Please design the meter-side conductor of a disconnect terminal: 30 A continuous, 720 A for a second, 440,000 a year.

Measure from the point where the test socket's axis meets the conductor's middle plane, which rises at 35° inward. The socket's rivet shank is 2.5 mm. Jumper prongs, 3.9 x 1.6 mm, split so that they spring together in a narrower hole, may be plugged in 8.1 mm up the slope. Down the slope, clamp springs stand on a face 6.6 mm away that leans 10°; they press the wire with up to 29 N on a face at 18.8 mm. The wire stops 6 mm below the middle plane.

A blade turns about a pivot 19.7 mm inward and 12.0 mm below. Closed, it leans 15° outward, and its two cheeks, 2.8 mm apart, grip the conductor 29 mm from the pivot. It opens inward. For the air gap, no metal may lie further inward than 17 mm at that height. The closed blade's outer edge stands 2.5 mm off its centreline at 24 mm radius and 4.2 mm at 27.5.

Inside width 7.2 mm.

The blade opens inward, so the contact must be a tongue whose free end points inward, well above the sloping strip. The strip therefore runs up past the jumper hole, turns square upward for 8.6 mm and folds back over itself.

The tongue is 3.2 mm wide, 0.4 mm over the blade's gap, and its tip tapers 0.9 mm a side so that the returning blade rides on. The strip narrows 3.85 mm before the fold. There the closed blade passes its shoulder with only 0.15 mm to spare, so the square bend below it needs close control.

The strip is copper ETP, 6.8 x 2 mm. The tongue and the necks beside the 3.6 mm wide jumper hole keep 6.4 mm², or 4.7 A/mm² at 30 A. The lower end forms a full-width trough for springs and wire.

It comes from a progressive die, where a slide folds the tongue back, and is tumbled and tinned.

The model, in CadQuery:

```python
"""Meter bar.

x = 0 is the middle of its width, y runs outward and z up.
The brief's datum, on the socket's axis, lies at y = 23.66, z = 16.54.
"""

from math import radians, tan
import cadquery as cq

DROP = 1.5  # the meter side lies lower
KNEE_Y, KNEE_Z, SOCKET_TILT = 28, 15, 35
SOCKET_AT, JUMPER_AT, PEAK_AT = -5.3, -13.4, -18.95  # outward from the bar's knee
PIVOT_Y = 4
PIVOT_Z = 4.5
LEAN = 15
BAR_W, BAR_T, BAR_R, RISER = 6.8, 2, 1.6, 8.6
TONGUE_W, LEAD, LEAD_L, PRONG_HOLE = 3.2, 0.9, 1.3, (3.6, 1.8)
CONTACT_R = 29
TONGUE_L = 9
WALL_AT, WALL_LEAN, TROUGH_Z, LIP_FACE, LIP_TOP = 0.3, 10, -7, 13.5, 3.5
RIVET_D = 2.5
FINGERS = (-4.5, 6.8)

# At the bar's knee: y runs outward along the bar, z leans outward.
END_FRAME = cq.Location((0, KNEE_Y, KNEE_Z - DROP), (1, 0, 0), -SOCKET_TILT)
CLOSED = cq.Location((0, PIVOT_Y, PIVOT_Z), (1, 0, 0), -LEAN)


def on(frame, *points):
    """Points of a leaning frame as (y, z) of the side view."""
    return [(frame * cq.Location((0, y, z))).toTuple()[0][1:] for y, z in points]


def band(path, radius, width):
    """Side view of a strip bent along a path; radius at its middle."""
    outline = cq.Workplane("YZ")
    for line in (path, path[::-1]):  # up one face of the strip, back down the other
        points = [cq.Vector(y, z, 0) for y, z in line]
        runs = [(b - a).normalized() for a, b in zip(points, points[1:])]
        sides = [cq.Vector(-d.y, d.x, 0) * (width / 2) for d in runs]
        start, end = points[0] + sides[0], points[-1] + sides[-1]
        if line is path:
            outline = outline.moveTo(start.x, start.y)
        else:
            outline = outline.lineTo(start.x, start.y)
        for i, corner in enumerate(points[1:-1]):
            setback = radius * tan(runs[i].getAngle(runs[i + 1]) / 2)
            a = corner - runs[i] * setback + sides[i]
            b = corner + runs[i + 1] * setback + sides[i + 1]
            outline = outline.lineTo(a.x, a.y).tangentArcPoint((b.x, b.y), relative=False)
        outline = outline.lineTo(end.x, end.y)
    return outline.close()


def bar_path():
    """Middle line of the bar, from the clamp to the tip of its tongue."""
    lip, corner = LIP_FACE + BAR_T / 2, WALL_AT - TROUGH_Z * tan(radians(WALL_LEAN))
    return on(
        END_FRAME,
        (lip, LIP_TOP),
        (lip, TROUGH_Z),
        (corner, TROUGH_Z),
        (WALL_AT, 0),
        (PEAK_AT, 0),
        (PEAK_AT, RISER),
    ) + on(CLOSED, (FINGERS[0], CONTACT_R))


path = bar_path()
bar = band(path, BAR_R + BAR_T / 2, BAR_T).extrude(BAR_W / 2, both=True)

# The bar narrows to its tongue
tongue_root = cq.Plane(END_FRAME * cq.Location((0, PEAK_AT, RISER - 3.85)))
bar = bar.cut(
    cq.Workplane(tongue_root)
    .rarray((BAR_W + TONGUE_W) / 2, 1, 2, 1)
    .rect((BAR_W - TONGUE_W) / 2, 24)
    .extrude(TONGUE_L)
)

# the tongue doubles back over its root
bar = bar.cut(
    cq.Workplane(cq.Plane(CLOSED * cq.Location((0, 0, CONTACT_R))))
    .rarray(BAR_W + TONGUE_W, 1, 2, 1)
    .box(BAR_W, 10, 2 * BAR_T)
)

# Rivet and jumper holes
bar = bar.cut(
    cq.Workplane(cq.Plane(END_FRAME))
    .moveTo(0, SOCKET_AT)
    .circle(RIVET_D / 2)
    .moveTo(0, JUMPER_AT)
    .rect(*PRONG_HOLE)
    .extrude(BAR_T, both=True)
)

# Tapers the tongue at its tip
tip = cq.Vector(0, *path[-1])
along = tip - cq.Vector(0, *path[-2])
tip_plane = cq.Plane(tip, cq.Vector(1, 0, 0), cq.Vector(1, 0, 0).cross(along))
for s in (-1, 1):
    bar = bar.cut(
        cq.Workplane(tip_plane)
        .polyline(
            [
                (s * (TONGUE_W / 2 - LEAD), 0),
                (s * TONGUE_W / 2, 0),
                (s * TONGUE_W / 2, -LEAD_L),
            ]
        )
        .close()
        .extrude(BAR_T, both=True)
    )

result = bar
```
